You close the left half of a toy's gearbox. Datum: cross shaft (x, z), and y from the joint face, in mm.

- Output gear: 5.0 journal from y 5.3 to 9.1, at x 0, z 0.
- Two 2.0 axles ending at y 7.5, at (12, 0) and (22.1, 6.5); gear ends at y 5.3.
- The gear at (22.1, 6.5) has radius 5.5 and may rise past the box.
- Also turning inside: gears of radius 9.0 at (0, 0) and 8.5 at (12, 0), and a worm of radius 3.0 on the motor's axis, x 19.5 to 29.5.
- Motor: 20.1 across, 15.1 over its flats, front face at x 31.5, axis z −1, nose 6.15 × 1.7.
- Three 2.2 tapping screws reach y 7.0, at (−11, ±8.8) and (26.1, −8.5).
- A deck peg, 2.2, comes down at x 7.9, y 11.3; deck underside z 11.3.
- A strap passes at y 9.9, x 18 to 27.
- Two 1.2 leads run along the outside to the motor and get tugged.

A forced leg puts 12 N on the journal. Children should see the gears. 100,000 a year.

The gears must show and their shafts must stay in line, so the lid is one transparent ABS moulding with its half of the bearings in it.

Walls are 1.4 mm and the outer face lies at y 9.1, inside the strap. The journal runs in a 5.2 bore, 3.6 long; 12 N there is only 0.7 MPa. The axles end in blind 2.05 bores, so they cannot creep out. Both kinds of boss stop 0.2 short of the gears.

A window in the top lets the tall gear through, because it reaches z 12.0 and the box only 11.3. A collar with 0.15 of play locates the first 9.5 mm of the motor, with a rib round it.

The screw bosses are 4.8 across and run into the walls over their full width. Their pilots narrow from 1.92 at the mouth to 1.8. The screws go 7 mm in; less the 0.3 lead-in and about 1.8 of point, 4.9 mm is full thread, still over twice their diameter. An ear with a 2.4 hole takes the deck's peg.

On the outside, a comb with 1.1 mm slots pinches the 1.2 leads, but the pinch alone would not keep a tug from the solder. A squeeze of 0.1 mm or less on soft insulation holds a few newtons at best, and the slots are moulded open and widen outward to 1.18, so a pull away from the box would lift the leads out. Two steps in assembly prevent that. Each lead gets a knot on the motor's side of the comb, about 3 mm across, which cannot pass the slots, and stays slack between the knot and the solder. And once the lid is screwed on and the leads lie on the slots' floors, a hot tool melts the 1 mm of comb that stands above them down over them, so that they cannot lift out. The teeth fill three quarters of the comb's width, so they make a roof about 0.7 mm thick. After that, the lid comes away from the motor only if the leads are unsoldered.

CAD program (FreeCAD, mm):

```python
"""Gearbox lid. The program's x and y are the brief's x and z, and its z is the brief's y reversed: the joint face lies at z = 0, the outer face at z = -9.1."""

import math

import FreeCAD as App
import Part
from FreeCAD import Vector

DRAFT = 1
FINE_DRAFT = 0.6  # on the walls, the motor's collar, the ear and deep bores
PLAY = 0.2  # of every pivot, across and along
LEAD_IN = 0.3
LAND = 2.9  # the length of a bore that has no draft
POST_X = 7.9
MODULE = 0.5
WORM_TEETH, WORM_PINION, MIDDLE_TEETH, MIDDLE_PINION, OUTPUT_TEETH = 20, 16, 32, 14, 34
WORM_PD = 5
MOTOR_X, MOTOR_Z = 31.5, -1
MIDDLE_AXIS = (MODULE * (OUTPUT_TEETH + MIDDLE_PINION) / 2, 0)
WORM_GEAR_Z = MOTOR_Z + (WORM_PD + MODULE * WORM_TEETH) / 2
WORM_GEAR_AXIS = (MIDDLE_AXIS[0] + math.sqrt((MODULE * (MIDDLE_TEETH + WORM_PINION) / 2) ** 2 - WORM_GEAR_Z**2), WORM_GEAR_Z)
GEAR_FRONT = 5.3
AXLE_D = 2
AXLE_L = 15
JOURNAL_D = 5
BOX_R, BOX_HALF, BOX_WALL, BOSS_WALL, MOTOR_PLAY = 11.3, 9.1, 1.4, 1.2, 0.15
WAIST_X, WAIST_Z, COLLAR_END = 23.6, -6, 41
WINDOW_X = (1, 28.2)
WINDOW_HALF = 5.6
SCREWS = [(-11, 8.8), (-11, -8.8), (26.1, -8.5)]
SCREW_BOSS_D = 4.8
SCREW_SEAT = 2.5
PILOT_D = 1.8
COMB_X, COMB_L, COMB_H = 38.3, 5, 2.2
HOOP_X, HOOP_W, HOOP_H = 35, 1.2, 0.5  # rib round the motor's collar
EAR_Y, EAR_L, EAR_T, EAR_TIP, EAR_PEG_D = 11.3, 10, 2.2, 13.6, 2.4
MOTOR_D = 20.1
MOTOR_FLATS = 15.1
MOTOR_L = 25
NOSE_D = 6.15
NOSE_L = 1.7
TERMINAL_AT = 3
LEAD_D = 1.2


def slope(height, degrees=DRAFT):
    return height * math.tan(math.radians(degrees))


def block(x0, x1, y0, y1, z, height, degrees=DRAFT):
    """A box that stands on the level z and whose four sides draw in toward its top."""
    wires = []
    for d, level in ((0, z), (slope(height, degrees), z + height)):
        corners = [(x0 + d, y0 + d), (x1 - d, y0 + d), (x1 - d, y1 - d), (x0 + d, y1 - d), (x0 + d, y0 + d)]
        wires.append(Part.makePolygon([Vector(x, y, level) for x, y in corners]))
    return Part.makeLoft(wires, True, True)


def peg(d, z0, z1, draft=DRAFT):
    """A round peg from z0 to z1 that narrows toward z1."""
    length = abs(z1 - z0)
    return Part.makeCone(d / 2, d / 2 - slope(length, draft), length, Vector(0, 0, z0), Vector(0, 0, z1 - z0))


def bore(d, mouth, floor):
    """The room of a round hole: a lead-in, then draft if it is deep, and a straight land at the floor."""
    way, drafted = math.copysign(1, floor - mouth), abs(floor - mouth) - LEAD_IN - LAND
    wide = d / 2 + slope(max(drafted, 0), FINE_DRAFT)
    step = [(d / 2, floor - way * LAND)] if drafted > 0.01 else []
    points = [(0, mouth), (wide + LEAD_IN, mouth), (wide, mouth + way * LEAD_IN), *step, (d / 2, floor), (0, floor), (0, mouth)]
    profile = Part.Face(Part.makePolygon([Vector(x, 0, z) for x, z in points]))
    return profile.revolve(Vector(0, 0, 0), Vector(0, 0, 1), 360)


def chamber(inset, height):
    """The gear chamber, drafted toward its top; the draft rounds the corner of the waist."""
    r, front = BOX_R - inset, MOTOR_X - inset
    x, y = WAIST_X - inset, WAIST_Z + inset
    s = slope(height, FINE_DRAFT)
    wires = []
    for d, z in ((0, 0), (s, height)):
        q, f = r - d, front - d
        arc = Part.Arc(Vector(0, q, z), Vector(-q, 0, z), Vector(0, -q, z)).toShape()
        sides = Part.makePolygon([Vector(0, -q, z), Vector(f, -q, z), Vector(f, q, z), Vector(0, q, z)])
        wires.append(Part.Wire([arc] + sides.Edges))
    body = Part.makeLoft(wires, True, True)

    # Waist
    far_x, far_y = front + 1, -BOX_R - 1
    rear = Part.Face(Part.makePolygon([Vector(x, y, 0), Vector(far_x, y, 0), Vector(far_x, y, height), Vector(x - s, y, height), Vector(x, y, 0)]))
    side = Part.Face(Part.makePolygon([Vector(x, y, 0), Vector(x, far_y, 0), Vector(x, far_y, height), Vector(x, y + s, height), Vector(x, y, 0)]))
    corner = Part.makeCone(0, s, height, Vector(x, y, 0), Vector(0, 0, 1), 90)
    corner.rotate(Vector(x, y, 0), Vector(0, 0, 1), 90)
    return body.cut([rear.extrude(Vector(0, far_y - y, 0)), side.extrude(Vector(far_x - x, 0, 0)), corner])


def motor_half(grow, x0, x1):
    """Half of the motor's outline, grown, between two drafted end faces and no higher than the box."""
    top = min(MOTOR_FLATS / 2 + grow, BOX_HALF)
    half = block(x0, x1, MOTOR_Z - MOTOR_D, MOTOR_Z + MOTOR_D, 0, top, FINE_DRAFT)
    return half.common(Part.makeCylinder(MOTOR_D / 2 + grow, x1 - x0 + 2, Vector(x0 - 1, MOTOR_Z, 0), Vector(1, 0, 0)))


def motor_room():
    return motor_half(MOTOR_PLAY, MOTOR_X - slope(BOX_HALF - BOX_WALL, FINE_DRAFT), MOTOR_X + MOTOR_L)


def gear_window():
    depth = BOX_WALL + 0.5
    points = [(WINDOW_X[0], 0), (WINDOW_X[1], 0), (WINDOW_X[1] - 0.3, WINDOW_HALF), (WINDOW_X[0] + 0.3, WINDOW_HALF), (WINDOW_X[0], 0)]
    outline = Part.makePolygon([Vector(x, BOX_R - depth, z) for x, z in points])
    return Part.Face(outline).extrude(Vector(0, 2 * depth, 0))


def screw_lugs(height):
    """The three screw bosses, each run into the walls over its whole width."""
    *rear, (x, y) = SCREWS
    root = BOX_WALL / 2
    sections = ((SCREW_BOSS_D / 2, 0), (SCREW_BOSS_D / 2 - slope(height), height))
    lugs = []
    for screw in rear:
        out = Vector(screw[0], screw[1], 0).normalize()
        side = Vector(-out.y, out.x, 0)
        wires = []
        for r, z in sections:
            end = Vector(screw[0], screw[1], z)
            foot = out * (BOX_R - root) + Vector(0, 0, z)
            arc = Part.Arc(end - side * r, end + out * r, end + side * r).toShape()
            sides = Part.makePolygon([end + side * r, foot + side * r, foot - side * r, end - side * r])
            wires.append(Part.Wire([arc] + sides.Edges))
        lugs.append(Part.makeLoft(wires, True, True))

    wires = []
    for r, z in sections:
        k = r * math.sqrt(0.5)
        arc = Part.Arc(Vector(x, y - r, z), Vector(x + k, y - k, z), Vector(x + r, y, z)).toShape()
        points = [(x + r, y), (x + r, WAIST_Z + root), (WAIST_X - root, WAIST_Z + root), (WAIST_X - root, y - r), (x, y - r)]
        sides = Part.makePolygon([Vector(px, py, z) for px, py in points])
        wires.append(Part.Wire([arc] + sides.Edges))
    lugs.append(Part.makeLoft(wires, True, True))
    return lugs


def gearbox_shell(gear_face, boss_height):
    """Half a gearbox, open at z = 0 and rising toward +z until the lid is mirrored at the end; the gears' ends lie gear_face above the opening."""
    floor = BOX_HALF - BOX_WALL
    collar = motor_half(BOX_WALL + MOTOR_PLAY, MOTOR_X - BOX_WALL, COLLAR_END)
    hoop = motor_half(BOX_WALL + MOTOR_PLAY + HOOP_H, HOOP_X - HOOP_W / 2, HOOP_X + HOOP_W / 2)
    shell = chamber(0, BOX_HALF).fuse(collar).fuse(hoop).removeSplitter()
    shell = shell.cut(motor_room())

    # web from the front boss to the motor's collar
    web_y = WAIST_Z + BOX_WALL / 2
    web = block(SCREWS[-1][0], MOTOR_X - BOX_WALL / 2, web_y - SCREW_BOSS_D, web_y, 0, SCREW_SEAT)
    for lug in screw_lugs(boss_height) + [web]:
        shell = shell.fuse(lug)
    shell = shell.removeSplitter()

    shell = shell.cut(chamber(BOX_WALL, floor))
    shell = shell.cut(Part.makeCylinder((NOSE_D + PLAY / 2) / 2, NOSE_L, Vector(MOTOR_X, MOTOR_Z, 0), Vector(-1, 0, 0)))
    shell = shell.cut(gear_window())

    # Bearing of the output gear, and bosses for the two axles
    shell = shell.fuse(peg(JOURNAL_D + PLAY + 2 * BOSS_WALL, floor, GEAR_FRONT + PLAY))
    shell = shell.cut(bore(JOURNAL_D + PLAY, GEAR_FRONT + PLAY, BOX_HALF))
    for x, y in (MIDDLE_AXIS, WORM_GEAR_AXIS):
        shell = shell.fuse(peg(AXLE_D + 2 * BOSS_WALL, floor, gear_face + PLAY).translated(Vector(x, y, 0)))
        shell = shell.cut(bore(AXLE_D + PLAY / 4, gear_face + PLAY, (AXLE_L + PLAY) / 2).translated(Vector(x, y, 0)))

    # Ear for the deck's peg
    ear = block(POST_X - EAR_L / 2, POST_X + EAR_L / 2, BOX_R - PLAY - EAR_T, BOX_R - PLAY, BOX_HALF, EAR_TIP - BOX_HALF, FINE_DRAFT)
    ear = ear.makeFillet(2, [e for e in ear.Edges if e.CenterOfMass.z > EAR_TIP - 0.01 and e.Length < EAR_T])
    ear = ear.cut(Part.makeCylinder(EAR_PEG_D / 2, 2 * EAR_T, Vector(POST_X, BOX_R, EAR_Y), Vector(0, -1, 0)))
    return shell.fuse(ear).removeSplitter()


lid = gearbox_shell(GEAR_FRONT, BOX_HALF)

# comb for the motor's two leads, moulded open; in assembly each lead gets a knot on the motor's side, and the teeth are melted over the leads
comb_half = TERMINAL_AT + LEAD_D / 2 + BOSS_WALL
gap = (LEAD_D - PLAY / 2) / 2
for y0, y1 in (
    (-comb_half, -TERMINAL_AT - gap),
    (-TERMINAL_AT + gap, TERMINAL_AT - gap),
    (TERMINAL_AT + gap, comb_half),
):
    lid = lid.fuse(block(COMB_X - COMB_L / 2, COMB_X + COMB_L / 2, MOTOR_Z + y0, MOTOR_Z + y1, BOX_HALF, COMB_H))

for x, y in SCREWS:
    lid = lid.cut(bore(PILOT_D, 0, BOX_HALF).translated(Vector(x, y, 0)))

result = lid.removeSplitter().mirror(Vector(0, 0, 0), Vector(0, 0, 1))
Part.show(result)
```
